Horizontal plate that carries the lift drive of a gantry's mast. a and v are measured from the mast's axis.

- It rests on two walls at a = 100 to 112.7 mm, which begin at v = ±110 mm and run outward, and on a third at a = 363 to 375.7 mm, which reaches v = ±111 mm.
- The drive's upright plate stands on it, a = 125 to 305, v = 24.5 to 37.2 mm.
- Rack force on the drive: 4.3 kN, up or down, at a = 107, v = -26.5 mm.
- The mast's rack slides past up to a = 110.2 mm, between v = -59.6 and -12 mm.
- Below lie two M10 socket screws, heads 16 mm, at a = 160 and 323, v = 75 mm. They are turned from above.
- A second drive is lifted out upward; it sweeps everything beyond a = 144 and v = 130 mm, and from v = 146 mm on everything beyond a = 135 mm.
- 24 a year.

The two near walls begin only at v = ±110 mm, so a straight strip between the supports would miss them. The shelf is a 190 mm wide strip with an ear on each side, which runs to v = ±220 mm and gives 110 mm of weld on each wall. The ears end at a = 128 mm, and their sloped corner at v = 125 mm, so the second drive lifts out past them.

A notch to a = 116 mm lets the rack by with 5.8 mm of air. Two 22 mm slots, open to the edge, pass the driver for the M10 screws.

The near walls stand 220 mm apart. The rack force puts 4.3 x 136.5 / 220 = 2.7 kN on the one at v = -110 mm. At the drive's plate, 134.5 mm further on, that bends the shelf with about 360 N·m; a strip 100 mm wide, 6,050 mm³, sees 59 MPa. I choose 19.05 mm S235 for stiffness, since any tilt here shows up in the mesh. It is laser-cut and welded in.

The model, in build123d:

```python
"""Shelf. Bridges the three walls; cut out for the rack and for the driver."""

from build123d import *

def grid(xs, ys):
    return [(x, y) for x in xs for y in ys]


T13 = 12.7
T19 = 19.05
MODULE = 3
TEETH = 24
PINION_R = MODULE * TEETH / 2
RACK_LINE = 26
Y_RACK_V = 266
Y_PINION_V = Y_RACK_V - RACK_LINE - PINION_R
WALL_A = 100
SIDE_A = 363
SHELF_HALF = 95
SHELF_EAR, SHELF_NOTCH = [(146, 125), (128, 145), (128, 220)], (116, -68, -4)  # over each wall; for the rack
Y_PINION_A = 195
Y_SLOTS = grid((-35, 128), (-129, -91))


def outline(points):
    """A polygon through the points, whichever way round they run."""
    area = sum(p[0] * q[1] - q[0] * p[1] for p, q in zip(points, points[1:] + points[:1]))
    return Polygon(*(points if area > 0 else points[::-1]), align=None)


def between(x0, x1, y0, y1, r=0, mode=Mode.ADD):
    with Locations(((x0 + x1) / 2, (y0 + y1) / 2)):
        return RectangleRounded(abs(x1 - x0), abs(y1 - y0), r, mode=mode) if r else Rectangle(abs(x1 - x0), abs(y1 - y0), mode=mode)


Y_PLATE_SCREWS = [(Y_PINION_A + a, Y_PINION_V + v) for a, v in Y_SLOTS]

half = [(WALL_A, SHELF_EAR[-1][1]), *SHELF_EAR[::-1], (SHELF_EAR[0][0], SHELF_HALF), (SIDE_A + T13, SHELF_HALF)]
with BuildPart() as shelf:
    with BuildSketch():
        outline(half + [(a, -v) for a, v in half[::-1]])
        fillet([v for v in vertices() if v.X == SHELF_EAR[0][0] and abs(v.Y) == SHELF_HALF], 10)
        between(0, *SHELF_NOTCH, 8, Mode.SUBTRACT)
        with Locations(*((a, v + 20) for a, v in Y_PLATE_SCREWS if v < SHELF_HALF)):
            SlotCenterToCenter(40, 22, 90, mode=Mode.SUBTRACT)  # notches for the driver
    extrude(amount=T19 / 2, both=True)

result = shelf.part
```
